Under the plate of a robot's fire trailer, all wiring joints need a dry housing. Taking x across, y rearward from the trailer's swivel axis and depth from the plate's underside, it closes against a 2 mm foam ring that wants about 30 % squeeze, with M4 threads at x ±52.5, y -78; it must stay behind a strap at y -117, ahead of a bearing flange at y -32, and above bottles at depth 55. It covers a cable socket in the plate at x -22, y -98, and holds M8 sockets facing down at x -22, 0 and 22, y -101, and facing rearward at x ±29, depth 22; a 16 mm key switch that reaches 24 mm in, at x 27, y -76; and a terminal strip 17 mm high on screws 47 apart, centred at x -13, y -76. Water drips and 60 are needed yearly.

Sixty boxes with openings on two faces, ears and posts don't pay for a mould, so I print them in PA12 and seal the surface with paint.

The box is 90 x 74 mm with 3 mm walls and rounded corners. Its floor lies 36 mm below the plate, which takes the 24 mm switch. Two posts, 6 mm high, lift the terminal strip off the floor and take M3 inserts; above the strip 10 mm remain for wires.

The rim stops 1.4 mm short of the plate. Round bosses on the two ears fill that gap and seat on metal, so the screws can't crush the foam: it is always squeezed from 2 to 1.4 mm. The ears lie outside the seal, which keeps the screw holes out of the dry space. Five 8.3 mm holes and one of 16.3 take sockets and switch.

The part in build123d (millimetres):

```python
"""Junction box. Closes over the back of the trailer's socket and holds every joint of its wiring. Its ears seat on the plate outside the gasket, and set its squeeze. z runs upward, and the plate's underside lies at z = 85"""

from build123d import *

BODY_H = 93
TAPE_GAP = 1.4
PANEL_HOLE = 16.2
PLATE_T = 8
TRAILER_T = PLATE_T
TRAILER_TOP = BODY_H
TRAILER_Z = TRAILER_TOP - TRAILER_T
BOX_SIZE, BOX_Y, BOX_H, BOX_WALL, BOX_R, BOX_EAR, BOX_EAR_T = (90, 74), -78, 36, 3, 8, 12, 7  # junction box
BOX_Z, BOX_SCREWS = TRAILER_Z - BOX_H, [(s * (BOX_SIZE[0] / 2 + 7.5), BOX_Y) for s in (-1, 1)]
PORT_D = 8
PORT_PITCH = 22
PORT_Y = -101
PORT_Z = BOX_Z + 14
REAR_PORT_X = (-29, 29)
ARMING_KEY_AT, TERMINALS_AT, TERMINALS_PITCH, TERMINALS_Z = (27, -76), (-13, -76), 47, BOX_Z + 9
CLEARANCE = {3: 3.4, 4: 4.5, 5: 5.5, 6: 6.6, 8: 9}
UP = (0, 0, 1)
DOWN = (0, 0, -1)
REAR = (0, 1, 0)
SIDES, CUT = (-1, 1), Mode.SUBTRACT


def spot(x, y, z, way=UP, across=None):
    """A place whose z axis points along way."""
    return Plane((x, y, z), x_dir=across, z_dir=way).location


def on(z, points, way=UP):
    return Locations(*[spot(x, y, z, way) for x, y in points])


def drum(d, z0, z1, mode=Mode.ADD):
    with Locations((0, 0, (z0 + z1) / 2)):
        Cylinder(d / 2, abs(z1 - z0), mode=mode)


def hole(d, depth):
    drum(d, -depth, 0, CUT)


PORTS = {"left igniter": spot(-PORT_PITCH, PORT_Y, BOX_Z, DOWN), "right igniter": spot(PORT_PITCH, PORT_Y, BOX_Z, DOWN), "flame detector": spot(0, PORT_Y, BOX_Z, DOWN),
         **{name: spot(x, BOX_Y + BOX_SIZE[1] / 2, PORT_Z, REAR) for name, x in zip(("tail sensor", "odometer"), REAR_PORT_X)}}


def box_plan(inset=0):
    with BuildSketch() as plan:
        with Locations((0, BOX_Y)):
            RectangleRounded(BOX_SIZE[0] - 2 * inset, BOX_SIZE[1] - 2 * inset, BOX_R - inset)
    return plan.sketch


rim = TRAILER_Z - TAPE_GAP
with BuildPart() as box:
    extrude(Plane.XY.offset(BOX_Z) * box_plan(), rim - BOX_Z)
    with BuildSketch(Plane((0, BOX_Y, rim))):
        SlotCenterToCenter(2 * BOX_SCREWS[1][0], BOX_EAR + 4)
    extrude(amount=TAPE_GAP - BOX_EAR_T)
    extrude(Plane.XY.offset(BOX_Z + BOX_WALL) * box_plan(BOX_WALL), BOX_H, mode=CUT)
    with on(TRAILER_Z, BOX_SCREWS):
        drum(BOX_EAR, -TAPE_GAP, 0)
        hole(CLEARANCE[4], BOX_EAR_T)
    with on(TERMINALS_Z, [(TERMINALS_AT[0] + s * TERMINALS_PITCH / 2, TERMINALS_AT[1]) for s in SIDES]):
        drum(9, BOX_Z + BOX_WALL - TERMINALS_Z, 0)
        hole(4, 6.2)
    for d, places in ((PORT_D + 0.3, PORTS.values()), (PANEL_HOLE + 0.1, [spot(*ARMING_KEY_AT, BOX_Z, DOWN)])):
        with Locations(*places):
            hole(d, BOX_WALL)

result = box.part
```
